Close the service socket in the underside of a robot mower. A technician opens it perhaps once a year, by hand; in between it must stay put and keep out splashes, mud and wet grass. Quantity: 20,000 a year.

Datum is the outer face of the mower's floor. In it is a recess 54 × 40.5 mm and 2.5 mm deep, with 4 mm corners. From the recess a well of 26 × 28 mm, with 5 mm corners and 1° of draft, goes on to 15 mm depth. The well's middle lies 9 mm off the recess's middle, along the 54 mm side. The socket's flange stands up from the well's bottom and reaches to 12.5 mm from the datum. Nothing may hang below the floor, where the lawn passes.

A soft bung needs neither screws nor a separate seal, so the hatch is one piece of EPDM, which stands weather and stays elastic. It is pressed in a mould.

A plate 2.5 mm thick fills the recess flush with the floor, with 0.4 mm of play all round. On it stands a collar 7 mm high that is 0.4 mm larger than the well on each side. It has the same 1° of draft as the well, so it grips evenly over its height. The collar is hollow, with walls of 2.5 to 2.7 mm, and can give way as it goes in; a 35° lead-in of 1.2 mm starts it. Its end lies 10.7 mm from the datum, 1.8 mm short of the socket.

The well is closed at its bottom, so a plain collar would trap air as it goes in. Over 7 mm of travel it would press about 11.4 cm³ down to 6.5 cm³; if none escapes, that is 0.75 bar on 7 cm², or some 50 N, which can push the hatch out or bulge it below the floor. So the collar has a groove 2 mm wide and 1 mm deep down its whole outside, on the side where the plate reaches 22 mm beyond it. With the collar's 0.4 mm of grip taken off, 0.6 mm of that depth stays open. The air leaves there under the loose end of the plate, which keeps splashes off the groove, and comes back the same way when the hatch is pulled.

The loose end of the plate has a notch 16 mm long and 6 mm deep, cut right through one of its 54 mm sides clear of the collar, with the inner edge bevelled by 1 mm. A nail can lift that end, and two fingers can pull it. The notch is on the side away from the drive wheel, where a hand has more room, and ends 12 mm short of the groove. Two nicks in the outer face with a bar between them wouldn't do: at 5 mm long they are too short for a nail, which is 10 to 15 mm wide, and it slips off a bar whose sides slope by 10°.

The model, in build123d:

```python
"""Hatch. A soft bung, whose collar sticks in the socket's well."""

import math
from build123d import *

DRAFT = 1
COVER_T = 2.5
HATCH, SOCKET_AT = (-97, -43, -121, -80.5), (-79, -101, 60)
SOCKET_WELL, HATCH_GRIP = (26, 28, 5), 0.4  # the hatch's collar is so much larger than the well on each side
AIR_GROOVE = (2, 1)  # down the collar's outside: width and depth
NOTCH = (16, 6, 1)  # for a fingernail, in the plate's loose end: length, depth, and bevel of the inner edge


def slope(degrees):
    return math.tan(math.radians(degrees))


def oblong(x0, x1, y0, y1, r=0):
    return [(x0, y0, r), (x1, y0, r), (x1, y1, r), (x0, y1, r)]


def around(x, y, length, width, r=0):
    return oblong(x - length / 2, x + length / 2, y - width / 2, y + width / 2, r)


def outline(corners, z=0, grow=0):
    """A closed wire at level z through corners (x, y, radius), moved outward by grow."""
    corners = [(Vector(c[0], c[1], z), c[2] if len(c) > 2 else 0) for c in corners]
    if sum(a[0].cross(b[0]).Z for a, b in zip(corners, corners[1:] + corners[:1])) < 0:
        corners.reverse()
    bends = []
    for (a, _), (p, r), (b, _) in zip(corners[-1:] + corners[:-1], corners, corners[1:] + corners[:1]):
        u, v = (p - a).normalized(), (b - p).normalized()
        turn = math.atan2(u.cross(v).Z, u.dot(v))
        out = Vector(u.Y + v.Y, -u.X - v.X).normalized()
        p += out * (grow / math.cos(turn / 2))
        r = max(r + grow * math.copysign(1, turn), 0.4) if r else 0
        cut = r * abs(math.tan(turn / 2))
        bends.append((p - u * cut, p - out * math.copysign(r / math.cos(turn / 2) - r, turn), p + v * cut, r))
    edges = []
    for (start, middle, end, r), following in zip(bends, bends[1:] + bends[:1]):
        if r:
            edges.append(Edge.make_three_point_arc(start, middle, end))
        if (following[0] - end).length > 1e-6:
            edges.append(Edge.make_line(end, following[0]))
    return Wire(edges)


def drafted(corners, z0, z1, grow=0, draft=DRAFT):
    """A prism on the outline at z0 that narrows toward z1."""
    return Solid.make_loft([outline(corners, z0, grow), outline(corners, z1, grow - abs(z1 - z0) * slope(draft))], ruled=True)


well, top = around(*SOCKET_AT[:2], *SOCKET_WELL), COVER_T + 7
groove = around(SOCKET_AT[0] + SOCKET_WELL[0] / 2 + HATCH_GRIP, SOCKET_AT[1], 2 * AIR_GROOVE[1], AIR_GROOVE[0])
(length, depth, bevel), notch_at = NOTCH, (HATCH[1] - 13, HATCH[3] - 0.4)  # on the plate's edge
with BuildPart() as hatch:
    add([drafted(oblong(*HATCH, 4), COVER_T, 0, -0.4), drafted(well, COVER_T, top, HATCH_GRIP), drafted(well, top, top + 1.2, HATCH_GRIP - 7 * slope(DRAFT), 35)])
    add([drafted(well, top + 1.2, COVER_T, -2.2), drafted(groove, COVER_T, top + 1.2, 0, -DRAFT)], mode=Mode.SUBTRACT)  # hollow of the collar, and the groove that lets the well's air out
    add([drafted(around(*notch_at, length, 2 * depth, 1), 0, COVER_T), drafted(around(*notch_at, length - 3, 2 * depth), 0, COVER_T, bevel - COVER_T, -45)], mode=Mode.SUBTRACT)  # notch, and the bevel that a nail gets under

result = hatch.part
```
